- Carries the motor's torque to three planet gears in a robot joint: 0.42 N m at peak, up to about 4,850 rpm on a full battery.
- Distances run rearward from the front face of the pilot bearing.
- Pilot bearing: bore 4, from 0 to 3. The shaft must be free to slide in it.
- Planets: 60 teeth, module 0.3, 20°, shift -0.5, axes at 11.25 mm radius, from 4 to 8; the ratio needs 15 teeth here.
- Rotor hub: bore 4.00, rear end at 18; it must stay at least 0.5 behind the planets. An M2 set screw reaches radius 1.7 at 10.7.
- Motor bearing: bore 4, from 18 to 21.
- Magnet holder: M2 stud from behind, tip at 17; it has to clamp the bearing's inner ring at 21.
- Greased at the gear. 2,000 a year.

The shaft and its gear are one piece, since a 15-tooth sun at module 0.3 leaves no room for a bore. With a shift of +0.5 the root is 4.05 mm across, just over the 3.99 mm journals, so the hob runs out past the teeth without marking them.

Contact pressure at the teeth is about 970 MPa, hence 16MnCr5, case-hardened at the gear. The journals are ground afterwards. Torsion is mild even at the flat, where the shaft is 3.69 mm across: about 16 × 420/(π × 3.69³) = 43 MPa.

The teeth run from 3.8 to 8.7. Their rear end is a shoulder that keeps the hub 0.7 mm off the planets. The hub's seat is 3.98 mm, which leaves 0.01 mm a side for retaining compound, and a milled flat takes the set screw.

The rear end stops at 20.8, 0.2 mm inside the bearing, so the magnet holder presses on the inner ring and not on the shaft. The M2 thread is 4.6 mm deep and leaves the stud room at its tip.

The model, in CadQuery:

```python
"""Sun shaft. z runs rearward, and z = 0 lies 3 mm ahead of the pilot bearing's front face."""

import math
import cadquery as cq

LEAD_IN = 0.3
M2 = 2
M2_PITCH = 0.4
DRILL_POINT = 140
GLUE = 0.02  # room for adhesive, a side; retaining compound takes half
PILOT_EDGE = 0.2
PILOT_Z = 3
OUTPUT_BEARING = (35, 44, 5, 38, 41.8, None)  # 6707ZZ C3
ROTOR_BEARING = (4, 8, 3, 5.2, None, None)  # MR84ZZ
PLANET_BEARING = (3, 10, 4, 5.2, None, (11.5, 1))  # F623ZZ
SHAFT_PLAY = 0.01
BEARING_W = OUTPUT_BEARING[2]
SHAFT_R = (ROTOR_BEARING[0] - SHAFT_PLAY) / 2
SMALL_W = ROTOR_BEARING[2]
FACE_WIDTH = PLANET_BEARING[2]
MODULE, PRESSURE_ANGLE, SHIFT, BACKLASH, PLANET_PLAY = 0.3, 20, 0.5, 0.02, 0.2
SUN_TEETH = 15
SUN_TIP_R = MODULE * (SUN_TEETH / 2 + 1 + SHIFT)
FRONT_BEARING_Z = 1.8
GEAR_FRONT = FRONT_BEARING_Z + BEARING_W
GEAR_REAR = GEAR_FRONT + FACE_WIDTH + 2 * PLANET_PLAY
SUN_REAR = GEAR_REAR + 0.5
LAMINATIONS = 14
SHEET = 0.35
STACK_Z, STACK = 20.15, LAMINATIONS * SHEET
MAGNET_LENGTH = 5.5
MAGNET_Z = STACK_Z + (STACK - MAGNET_LENGTH) / 2
HUB_SCREW_Z = 13.7
FLAT_R = 1.7
FLAT_LENGTH = 2.5
HUB_BORE_R = ROTOR_BEARING[0] / 2
HUB_SEAT_R = HUB_BORE_R - GLUE / 2
COMB_END = MAGNET_Z + 0.8
MOTOR_BEARING_Z = 21
MOTOR_BEARING_END = MOTOR_BEARING_Z + SMALL_W
SHAFT_END = MOTOR_BEARING_END - 0.2  # the magnet holder clamps the inner ring on the hub
SHAFT_THREAD = 4.6
SUN_BLANK = [(0, PILOT_Z), (SHAFT_R, PILOT_Z, PILOT_EDGE), (SHAFT_R, GEAR_FRONT), (SUN_TIP_R, GEAR_FRONT, LEAD_IN), (SUN_TIP_R, SUN_REAR),
             (HUB_SEAT_R, SUN_REAR), (HUB_SEAT_R, COMB_END), (SHAFT_R, COMB_END), (SHAFT_R, SHAFT_END, LEAD_IN), (0, SHAFT_END)]


def polar(radius, angle):
    return radius * math.cos(math.radians(angle)), radius * math.sin(math.radians(angle))


def contour(corners):
    """The points of a turned outline, with its chamfers cut."""
    points = []
    for k, (r, z, *size) in enumerate(corners):
        if not size:
            points.append((r, z))
            continue
        for other in (corners[k - 1], corners[(k + 1) % len(corners)]):
            share = size[0] / math.dist((r, z), other[:2])
            points.append((r + (other[0] - r) * share, z + (other[1] - z) * share))
    return points


def turned(corners):
    return cq.Workplane("XZ").polyline(contour(corners)).close().revolve(360, (0, 0, 0), (0, 1, 0))


def drilled_depth(thread, pitch):
    """A blind hole goes on past its thread, for the tap's lead."""
    return round(thread + 1.5 * pitch + 0.04, 1)


def point_depth(diameter):
    return diameter / 2 / math.tan(math.radians(DRILL_POINT / 2))


def blind_thread(size, pitch, depth, edge=0.05):
    """A tapped blind hole that opens on z = 0 and runs to -z."""
    drill, drill_depth = size - pitch, drilled_depth(depth, pitch)
    return turned([(0, 0), (size / 2 + edge, 0), (size / 2, -edge), (size / 2, -depth), (drill / 2, -depth),
                   (drill / 2, -drill_depth), (0, -drill_depth - point_depth(drill))])


def flank(teeth, shift, thinner, root_r, tip_r, steps):
    """(radius, degrees from the tooth's middle) up an involute flank."""
    alpha = math.radians(PRESSURE_ANGLE)
    involute = lambda a: math.tan(a) - a
    base_r = MODULE * teeth / 2 * math.cos(alpha)
    half = (math.pi / 2 + 2 * shift * math.tan(alpha) - thinner / MODULE) / teeth + involute(alpha)
    radii = [root_r + (tip_r - root_r) * k / steps for k in range(steps + 1)]
    return [(r, math.degrees(half - involute(math.acos(min(base_r / r, 1))))) for r in radii]


def tooth_gaps(z, length, teeth, side, first):
    """The gaps all round a gear; side is one flank, as (radius, degrees from the gap's middle)."""
    left, right = ([polar(r, way * h) for r, h in side] for way in (-1, 1))
    gap = (
        cq.Workplane("XY", origin=(0, 0, z))
        .moveTo(*left[0])
        .threePointArc(left[1], left[2])
        .threePointArc((side[-1][0], 0), right[2])
        .threePointArc(right[1], right[0])
        .close()
        .extrude(length)
        .val()
    )
    return cq.Workplane("XY").polarArray(0, first, 360, teeth).eachpoint(lambda loc: gap.moved(loc))


def hobbed_gaps(z, length, teeth, shift, tip_r):
    """An outside gear has its first tooth on +x."""
    side = flank(teeth, shift, BACKLASH, tip_r - 2.25 * MODULE, tip_r + 0.02, 2)
    return tooth_gaps(z, length, teeth, [(r, 180 / teeth - h) for r, h in side], 180 / teeth)


gaps = hobbed_gaps(GEAR_FRONT, SUN_REAR - GEAR_FRONT, SUN_TEETH, SHIFT, SUN_TIP_R)
thread = blind_thread(M2, M2_PITCH, SHAFT_THREAD).translate((0, 0, SHAFT_END))
# flat for the hub's set screw
flat = cq.Workplane("XY", origin=(FLAT_R, 0, HUB_SCREW_Z)).box(SHAFT_R, 2 * SHAFT_R, FLAT_LENGTH, centered=(False, True, True))

result = turned(SUN_BLANK).cut(gaps).cut(flat).cut(thread)
```
